A small servo motor and its leads lie in an open bay at a robot's elbow. Design the cover that keeps knocks and dirt off them.

Coordinates in mm: X forward, Y out of the bay, Z up, from the elbow axis.
- Motor: 60 square, axis along X at Y 74, Z 103, from X 184 to 300. Leads pass below and behind it. Seven leads and an air tube also leave the bay rearward, under the gear case, at Y 82 to 116 and Z 11 to 49.
- Back of the bay: a wall whose face lies at Y 26 to 29. Its free edge ends at X 305 in front, and below runs from (X 280, Z 57) to (X 206, Z 22).
- Gear case beside it: flat flank at Y 118 up to X 188, with M5 threads at (X 181, Z 184) and (X 148, Z 84). Beyond that a cone falls to 75 radius about the forearm's axis (Y 0, Z 215) at X 274.
- The forearm turns about that axis within 86 radius and must never touch the cover.
- It comes off for service from +Y. Indoor use; 2,000 a year.

At 2,000 a year a mould suits this shape, and ABS takes knocks. The wall is 3 mm, and the sides taper 3 degrees so that the cover leaves the core toward its crown.

The crown's inside rests on the gear case's flank at Y 118, which leaves 14 mm over the motor. Two M5 screws hold it there. Each head sits in a dish 1 mm deep, with 2 mm of plastic clamped against metal.

Everywhere else the cover stays clear: about 2 mm from the cone, and its rim ends at Y 30, 1 to 4 mm in front of the bay's wall. The rim lies outside the wall's edge, though, and leaves a slot of 4 to 6 mm in front and up to 16 mm below. Under the gear case the cover's lower side stops at X 192, to let the leads out. So knocks from the front and the side are kept off, and dirt from the side, but dirt from the front and from below can still get in. To stop that, the wall must grow to 2 mm from the cover's inside, the rim must reach back over the wall's edge to Y 20, and foam must fill the way round the leads. Round the forearm it is cut to 88 mm radius, which leaves 2 mm. Two sloping facets and 10 mm edge radii break up the flat crown. The core forms all the cut-outs, so the mould needs no slides for them.

The model, in FreeCAD:

```python
"""Elbow cover."""

import math

import FreeCAD as App
import Part
from FreeCAD import Vector

ELBOW_RISE = 215
CENTRE = (0, 0)
J4_AT = (0, ELBOW_RISE)
CLEAR = {3: 3.4, 4: 4.5, 5: 5.5, 6: 6.6, 8: 9, 10: 11, 12: 13.5, 16: 18}
STOCK = 3  # left on castings for machining


def spot(side, uv, level):
    """The point at a level along an axis; uv are the other two coordinates in their order."""
    u, v = uv
    return Vector(*{"X": (level, u, v), "Y": (u, level, v), "Z": (u, v, level)}[side[-1]])


def oblong(u0, u1, v0, v1, radius=0):
    return [(u1, v1, radius), (u0, v1, radius), (u0, v0, radius), (u1, v0, radius)]


def inward(corners):
    """The inward normal of each edge of a polygon."""
    points = [Vector(c[0], c[1], 0) for c in corners]
    edges = list(zip(points, points[1:] + points[:1]))
    hand = math.copysign(1, sum(a.cross(b).z for a, b in edges))
    return [Vector(0, 0, hand).cross((b - a).normalize()) for a, b in edges], hand


def rounded(corners, inset=0.0):
    """Each corner (u, v, radius) as one point, or as start, middle and end of its arc; inset moves the edges in."""
    normals, hand = inward(corners)
    out = []
    for k, (u, v, radius) in enumerate(corners):
        a, b = normals[k - 1], normals[k]
        mitre = (a + b) * (1 / (1 + a.dot(b)))
        corner = Vector(u, v, 0) + mitre * inset
        convex = math.copysign(1, a.cross(b).z * hand)
        r = convex * max(radius - convex * inset, 1)
        arc = [corner + (mitre - n) * r for n in (a, (a + b).normalize(), b)]
        out.append([(p.x, p.y) for p in (arc if radius else [corner])])
    return out


def outline(axis, level, corners, inset=0.0):
    """The wire of a polygon with round corners, square to an axis."""
    turns = [[spot(axis, p, level) for p in turn] for turn in rounded(corners, inset)]
    edges = []
    for turn, following in zip(turns, turns[1:] + turns[:1]):
        if len(turn) == 3:
            edges.append(Part.Arc(*turn).toShape())
        edges.append(Part.LineSegment(turn[-1], following[0]).toShape())
    return Part.Wire(edges)


def made_round(corners, radius, about=CENTRE, share=0.97):
    """The same polygon drawn in round a circle, for lofts from faceted to round."""
    normals, _ = inward(corners)
    mitres = [(a + b) * (-radius / (1 + a.dot(b))) for a, b in zip(normals[-1:] + normals, normals)]
    return [(about[0] + m.x, about[1] + m.y, share * radius) for m in mitres]


def lofted(axis, rows, inset=0.0):
    """A solid through rows of (level, corners) or (level, corners, inset)."""
    return Part.makeLoft([outline(axis, row[0], row[1], inset + sum(row[2:])) for row in rows], True, True)


def drafted(axis, corners, start, end, angle=2.0, inset=0.0):
    """A prism that narrows from start to end."""
    return lofted(axis, [(start, corners), (end, corners, abs(end - start) * math.tan(math.radians(angle)))], inset)


def rod(axis, uv, d, start, end):
    return Part.makeCylinder(d / 2, end - start, spot(axis, uv, start), spot(axis, CENTRE, 1))


def trimmed(shape, point, normal):
    """The solid without what lies beyond a plane, on the side of its normal."""
    return shape.cut(Part.makeCylinder(600, 600, point, normal)).Solids[0]


CASE_CREASE = 188
CASE_NOSE = 274
CASE_HALF = 118
CONE_PLAN = [(49, 333, 14), (118, 264, 14), (118, 188, 14), (36, 136, 14), (-60, 128, 14), (-118, 166, 14), (-118, 264, 14), (-49, 333, 14)]
ELBOW_COVER_SCREWS = [(181, 184), (148, 84)]
BAY_WALL = 28


def j4_cone(inset=0.0):
    return lofted("X", [(CASE_CREASE, CONE_PLAN, 1), (CASE_NOSE + STOCK, made_round(CONE_PLAN, 73, J4_AT, 0.8))], inset)


ELBOW_COVER_WALL, ELBOW_COVER_BLEND, ELBOW_COVER_RIM = 3, 10, BAY_WALL + 2
ELBOW_COVER_CROWN, ELBOW_COVER_DISH = CASE_HALF + ELBOW_COVER_WALL, 1
ELBOW_COVER_PLAN = [(114, 184), (182, 224), (279, 199), (311, 128), (313, 76), (286, 50), (208, 2), (143, 4), (111, 40)]
ELBOW_COVER_FACETS = [((182, 121, 218), (300, 121, 122), (277, 92, 197)), ((300, 121, 84), (200, 121, 22), (250, 96, 28))]


def elbow_cover_body(inset=0.0):
    body = drafted("Y", [(*corner, 0) for corner in ELBOW_COVER_PLAN], ELBOW_COVER_RIM - 10,
                   ELBOW_COVER_CROWN - ELBOW_COVER_BLEND, 3, ELBOW_COVER_BLEND)
    for facet in ELBOW_COVER_FACETS:
        a, b, c = [Vector(*p) for p in facet]
        normal = (b - a).cross(c - a).normalize()
        normal = normal * math.copysign(1, normal.y)
        body = trimmed(body, a - normal * ELBOW_COVER_BLEND, normal)
    body = body.makeOffsetShape(ELBOW_COVER_BLEND - inset, 1e-4)
    return trimmed(body, Vector(0, ELBOW_COVER_RIM - inset, 0), Vector(0, -1, 0))


def elbow_cover_room():
    """All that the core of the mould forms: the inside, the gaps for casing and forearm, and the notch in the rear edge."""
    return [elbow_cover_body(ELBOW_COVER_WALL), drafted("Y", oblong(90, CASE_CREASE + 4, -20, 260), 20, CASE_HALF, 1.5),
            j4_cone(-2), rod("X", J4_AT, 176, CASE_NOSE - 2, 330), drafted("Y", oblong(90, 134, 74, 128, 14), 100, 130)]


def elbow_cover_dishes():
    return [Part.makeCone(20 / 2, 26 / 2, 2 * ELBOW_COVER_DISH, spot("Y", at, ELBOW_COVER_CROWN - ELBOW_COVER_DISH), Vector(0, 1, 0))
            for at in ELBOW_COVER_SCREWS]


cover = elbow_cover_body()
for dish in elbow_cover_dishes():
    cover = cover.cut(dish)
for room in elbow_cover_room():
    cover = cover.cut(room)
for at in ELBOW_COVER_SCREWS:
    cover = cover.cut(rod("Y", at, CLEAR[5], CASE_HALF - 1, ELBOW_COVER_CROWN + 1))

result = cover.removeSplitter()
Part.show(result)
```
